Two augers drop feed into a collecting box that leads to a chute on the left. This part is the box's front wall. One a wagon, 200 a year.

Datum: midway between the augers, 75 below their axes; sizes are right/left and up/down.
- Auger bushes: axes 85 to each side; shank 31.8, flange 58, M5 screws 22 above and below.
- Sheet floor, welded on: from 140 right, 25 up, to 250 left, 258 down. Sheet roof: 130 up; it turns down at 140 left, then out to the chute at 127 down. The floor turns up at 140 right to meet it.
- Chute: centre line through 273 left, 127 down, the top 9 further down it, leaning out 11°, 94 wide inside with 8 mm corners. M6 screws at 293 left, 154 down, and 306 left, 217 down.
- Control box in front: six M6, at ±46 and ±120, 172 down, and ±120, 25 down.
- Cables: a 40 mm grommet, 80 right, 72 down.
- A hand must get in between the bushes for cleaning; the lid takes M5 screws 13 and 123 up.

A jammed pellet pushes a bush sideways with 475 N.

Everything here lies in one plane, so a flat laser-cut plate is enough and no bend can pull the bushes out of line. I use 3.04 mm stainless: it is in contact with feed, and bushes and control box both hang on it.

The bush holes are 32.1 mm, 0.3 more than the shank. The lid's and the chute's screws go into pressed-in nuts, in holes of 6.4 mm for M5 and 8.7 mm for M6, because nobody can hold a loose nut inside the box. The control box gets pressed-in studs.

The four bush screws go into the plate itself, in 4.2 mm holes tapped M5. Nuts would sit too near the bush holes: 5.95 mm from the nut's centre to the hole's edge, where an M5 press nut needs about 7.1 mm, so pressing would bulge the hole. The plate gives 3.04 / 0.8 = 3.8 turns of thread. That is enough, because the screws only hold the flange on; the 475 N goes from the shank into the hole's edge. They go in with medium-strength thread locker, which also helps to keep stainless from seizing in stainless.

The cleaning opening is 88 × 88 mm with 15 mm corners. It fills the space between the bushes' flanges but for 12 mm on each side.

On the left the plate grows a tail that reaches into the chute. It follows the 11° lean, stays clear of the chute's rounded corners, and ends 4 mm below the floor, so there is metal to weld to.

The model, in CadQuery:

```python
"""Collector front. x runs to the right and z up from the brief's datum; the plate's front face lies at y = 195, and y grows toward the feed."""

import math
import cadquery as cq

PLATE = 3.04
CLINCH_HOLE = {5: 6.4, 6: 8.7}
CORE_HOLE = 4.2  # for an M5 thread
KEEL = -240
LEAN = 11
KEEL_HALF = 142
GROMMET_D = 40
LOWER_WAY = (80, -72)  # cable way from the battery tray to the control box
RING_X = 83
RING_Z = -172
AUGER_X = 85
AUGER_Z = 75
COLLECTOR_Y, COLLECTOR_HALF, COLLECTOR_TOP = 195, 140, 130
SLIDE_TOP, SLIDE_ANGLE, SLIDE_END = 25, 36, -250  # the collector's floor
HAND_HOLE = (88, 88)
HATCH_Z = 68
HATCH_SCREW = 55
CHUTE_X = -273
CHUTE_TOP = -127
CHUTE_WIDTH = 100
CHUTE_WALL = 3
CHUTE_R = 8
AUGER_BUSH = (22, 31.8, 15, 58, 14)
BUSH_SCREW = 22
SIDES = (1, -1)


def sin(degrees):
    return math.sin(math.radians(degrees))


def cos(degrees):
    return math.cos(math.radians(degrees))


def tan(degrees):
    return math.tan(math.radians(degrees))


# hole centres as (x, z)
CHUTE_BOLTS = [
    (CHUTE_X - 15 * cos(LEAN) + z * sin(LEAN), CHUTE_TOP + 15 * sin(LEAN) + z * cos(LEAN))
    for z in (-30, -95)
]
HATCH_SCREWS = [(0, HATCH_Z + z * HATCH_SCREW) for z in SIDES]
CONTROL_STUDS = [(side * x, z) for side in SIDES for x, z in ((RING_X - 37, RING_Z), (RING_X + 37, RING_Z), (120, -25))]
BUSH_SCREWS = [(side * AUGER_X, AUGER_Z + z * BUSH_SCREW) for side in SIDES for z in SIDES]
AUGER_AXES = [(side * AUGER_X, AUGER_Z) for side in SIDES]


def slide_z(x):
    """Underside of the collector's floor."""
    return SLIDE_TOP - (COLLECTOR_HALF - x) * tan(SLIDE_ANGLE)


def spout_outline():
    """The tail of both collector walls, which reaches into the chute."""
    reach = CHUTE_WIDTH / 2 - CHUTE_WALL - CHUTE_R - 1
    x = lambda z: CHUTE_X - reach / cos(LEAN) + (z - CHUTE_TOP) * tan(LEAN)
    low, shoulder = slide_z(SLIDE_END) - 4, -215
    return [(-KEEL_HALF, CHUTE_TOP + 1), (x(CHUTE_TOP), CHUTE_TOP + 1), (x(low), low), (SLIDE_END, low), (shoulder, KEEL)]


def make_collector_front():
    """Carries the auger bushes and the control box"""
    corners = [(KEEL_HALF, KEEL), (KEEL_HALF, COLLECTOR_TOP + 4), (-KEEL_HALF, COLLECTOR_TOP + 4), *spout_outline()]
    hand_hole = (
        cq.Workplane("XZ", origin=(0, COLLECTOR_Y + PLATE, HATCH_Z))
        .rect(*HAND_HOLE)
        .extrude(PLATE)
        .edges("|Y")
        .fillet(15)
    )
    return (
        cq.Workplane("XZ", origin=(0, COLLECTOR_Y + PLATE, 0))
        .polyline(corners)
        .close()
        .extrude(PLATE)
        .faces("<Y")
        .workplane(origin=(0, COLLECTOR_Y, 0))
        .pushPoints(AUGER_AXES)
        .hole(AUGER_BUSH[1] + 0.3)
        .pushPoints(BUSH_SCREWS)
        .hole(CORE_HOLE)  # tapped M5: a press nut would bulge the bush hole
        .pushPoints(HATCH_SCREWS)
        .hole(CLINCH_HOLE[5])
        .cut(hand_hole)
        .pushPoints(CHUTE_BOLTS)
        .hole(CLINCH_HOLE[6])
        .pushPoints(CONTROL_STUDS)
        .hole(6)
        .pushPoints([LOWER_WAY])
        .hole(GROMMET_D)
    )


result = make_collector_front()
```
